This plate clamps six arms of a small multirotor from above and carries an upper deck's standoffs. Places are in mm, forward of the middle motors' line and to each side.

- M3 screws, inner, each under a 5.5 mm hexagon standoff: (69.5, ±26.5), (28.5, ±51), (−22, ±29.5).
- M3 screws, outer: (85.2, ±52.1), (20.5, ±79.9), (−47.2, ±45.8).
- A camera case, 28 mm wide, passes through from 97 to 108. Its front face needs a stop at 108. A 3 mm foam pad on its back is to be squeezed to 2 mm.
- Ties pass through an 18.5 × 5 mm slot midway between each arm's screws.
- A 36 mm flight controller sits above (4.5, 0); leads from all six arms rise to it.
- A 34 mm wide battery may reach forward to −47.5.
- Radio gear is tied on ahead of the controller.
- A hard landing lifts an outer screw position with 115 N.
- Low mass, no shadowing of aerials; 2,000 a year.

Leads, a camera and six clamped joints all compete for this plate, so it becomes a lattice. It is drilled and routed from 1.6 mm FR4, which does not conduct and needs no tooling.

A 41.5 mm square window under the flight controller passes the leads. Ribs of about 7 mm separate it from the side windows.

The camera window is 28.3 × 13 mm. Its front edge at 108 is the stop, and the 2 mm left behind the 11 mm case squeezes the pad by a third. The case has 0.3 mm of play sideways.

Lobes of 8 mm radius spread the load round the outer screws, and 11 mm blends run them into the edge. Whether they hold the 115 N is for a landing test.

The tail is rounded off at −47, which leaves the battery half a millimetre. Eight 8 × 3.5 mm slots take ties for the radio gear.

The model, in FreeCAD:

```python
"""Middle plate."""

from math import cos, radians, sin, tan

import FreeCAD as App
import Part
from FreeCAD import Vector

PLATE_T = 1.6
M3_HOLE = 3.2
FRONT_ARM = (69.5, 26.5, 58.5)
MIDDLE_ARM = (28.5, 51, 105.5)
REAR_ARM = (-22, 29.5, 147)
ARMS = [(x, side * y, side * angle) for side in (1, -1) for x, y, angle in (FRONT_ARM, MIDDLE_ARM, REAR_ARM)]
CLAMP_PITCH = 30
ROOT_SLOT_AT, ROOT_SLOT = 15, (18.5, 5)
LOBE_R, LOBE_BLEND = 8, 11
BODY_EDGE = [(-47, 44.5, 0), (21, 76, 0), (81, 52.5, 0), (127.5, 12, 24)]
BODY_WINDOWS = [
    [(-12.5, 27.5, 2), (25, 27.5, 2.5), (25, 51, 2.5), (-12.5, 32.5, 2)],
    [(-25.5, 46.5, 2), (-12.5, 38.5, 2.5), (0, 45.5, 2.5), (-6, 57.5, 2.5)],
    [(1.5, 61, 2.5), (6.5, 49, 2.5), (16.5, 53.5, 2.5), (13, 66, 2.5)],
    [(38, 63.5, 2), (42, 46, 2.5), (63, 38.5, 2.5), (70, 49.5, 2.5)],
    [(32, 39.5, 2), (33, 30, 2), (55, 21.5, 2.5), (61.5, 32, 2.5)],
    [(80, 22, 2), (107, 22, 1.5), (89.5, 37, 2.5)],
]
TAIL_WINDOW = [(-38.5, 0, 8), (-31, 10, 10), (-29, 17.5, 2), (-23.5, 17.5, 2)]
NOSE_HOLE_AT, NOSE_HOLE = (115, 15.5), 2.5
NOSE_SLOT_X, NOSE_SLOT = 117, (18, 7.5)  # across, under the lens
TIE_SLOTS_AT, TIE_SLOT = [(42, 8), (65, 8), (59, 16), (72, 16)], (8, 3.5)
CONTROLLER_X = 4.5
MIDDLE_TAIL = [(-49, 0, 13), (-41, 14, 14), (-46.5, 24, 12)]
WIRE_WINDOW, WIRE_WINDOW_R = 41.5, 5
CAMERA_X = 102.5
CAMERA_W = 28
CAMERA_DEPTH = 11
CAMERA_SIDE_PLAY, CAMERA_WINDOW_R = 0.3, 1.5
PAD_ROOM = 2  # behind the case, so the pad is squeezed by a third and presses with about 4 N
NEAR = 0.001

Z = Vector(0, 0, 1)


def mirrored(points):
    """The right side's counterparts of points or corners on the left; those on the centre line have none."""
    return [(x, -y, *rest) for x, y, *rest in reversed(points) if y]


def both_sides(points):
    return [*points, *mirrored(points)]


def along_arms(distance):
    """The point on each arm's centre line at that distance from its inner screw."""
    return [(x + distance * cos(radians(angle)), y + distance * sin(radians(angle))) for x, y, angle in ARMS]


INNER_SCREWS = along_arms(0)
OUTER_SCREWS = along_arms(CLAMP_PITCH)


def outline(corners):
    """The face inside a list of rounded corners."""
    points = [Vector(x, y, 0) for x, y, _ in corners]
    bends = []
    for i, (_, _, r) in enumerate(corners):
        point = points[i]
        arriving = (point - points[i - 1]).normalize()
        leaving = (points[(i + 1) % len(points)] - point).normalize()
        half_turn = arriving.getAngle(leaving) / 2
        inward = (leaving - arriving).normalize()
        setback = r * tan(half_turn)
        bends.append((
            point - arriving * setback,
            point + inward * (r / cos(half_turn) - r),
            point + leaving * setback,
        ))
    edges = []
    for i, (start, middle, end) in enumerate(bends):
        edges.append(Part.LineSegment(bends[i - 1][2], start).toShape())
        if corners[i][2]:
            edges.append(Part.Arc(start, middle, end).toShape())
    return Part.Face(Part.Wire(edges))


def window_pairs(windows):
    """Each window of the left side, and its counterpart on the right."""
    return [outline(corners) for window in windows for corners in (window, mirrored(window))]


def rounded_rectangle(x, length, width, r):
    """A rectangle with rounded corners, centred on the centre line at x."""
    a, b = length / 2, width / 2
    return outline([(x - a, -b, r), (x + a, -b, r), (x + a, b, r), (x - a, b, r)])


def slot(x, y, angle, length, width):
    """A slot of that overall length, centred at x, y."""
    r = width / 2
    a = length / 2 - r
    face = Part.Face(Part.Wire([
        Part.LineSegment(Vector(-a, -r, 0), Vector(a, -r, 0)).toShape(),
        Part.Arc(Vector(a, -r, 0), Vector(a + r, 0, 0), Vector(a, r, 0)).toShape(),
        Part.LineSegment(Vector(a, r, 0), Vector(-a, r, 0)).toShape(),
        Part.Arc(Vector(-a, r, 0), Vector(-a - r, 0, 0), Vector(-a, -r, 0)).toShape(),
    ]))
    face.Placement = App.Placement(Vector(x, y, 0), App.Rotation(Z, angle))
    return face


def lobe_roots(shape):
    """The upright edges at which the lobes leave the plate's edge."""
    roots = []
    for edge in shape.Edges:
        centre = edge.CenterOfMass
        if abs(centre.z - PLATE_T / 2) < NEAR and any(
            abs(centre.distanceToPoint(Vector(x, y, centre.z)) - LOBE_R) < NEAR for x, y in OUTER_SCREWS
        ):
            roots.append(edge)
    return roots


def camera_window():
    return rounded_rectangle(
        CAMERA_X - PAD_ROOM / 2, CAMERA_DEPTH + PAD_ROOM, CAMERA_W + CAMERA_SIDE_PLAY, CAMERA_WINDOW_R
    )


# The plate's edge with a lobe at each arm; each lobe's seam lies inside the plate
lobes = []
for (x, y), (_, _, angle) in zip(OUTER_SCREWS, ARMS):
    lobe = Part.makeCylinder(LOBE_R, PLATE_T)
    lobe.Placement = App.Placement(Vector(x, y, 0), App.Rotation(Z, angle + 180))
    lobes.append(lobe)
plate = outline(both_sides(MIDDLE_TAIL + BODY_EDGE)).extrude(Z * PLATE_T)
plate = plate.multiFuse(lobes).removeSplitter()
plate = plate.makeFillet(LOBE_BLEND, lobe_roots(plate))

# The lattice, the slots and the windows
openings = window_pairs(BODY_WINDOWS)
openings.append(outline(both_sides(TAIL_WINDOW)))
for (x, y), (_, _, angle) in zip(along_arms(ROOT_SLOT_AT), ARMS):
    openings.append(slot(x, y, angle, *ROOT_SLOT))
for x, y in both_sides(TIE_SLOTS_AT):
    openings.append(slot(x, y, 0, *TIE_SLOT))
openings.append(slot(NOSE_SLOT_X, 0, 90, *NOSE_SLOT))
openings.append(rounded_rectangle(CONTROLLER_X, WIRE_WINDOW, WIRE_WINDOW, WIRE_WINDOW_R))
openings.append(camera_window())
cutters = [face.extrude(Z * PLATE_T) for face in openings]

# The screw holes
for x, y in INNER_SCREWS + OUTER_SCREWS:
    cutters.append(Part.makeCylinder(M3_HOLE / 2, PLATE_T, Vector(x, y, 0)))
for x, y in both_sides([NOSE_HOLE_AT]):
    cutters.append(Part.makeCylinder(NOSE_HOLE / 2, PLATE_T, Vector(x, y, 0)))

result = plate.cut(cutters).removeSplitter()
Part.show(result)
```
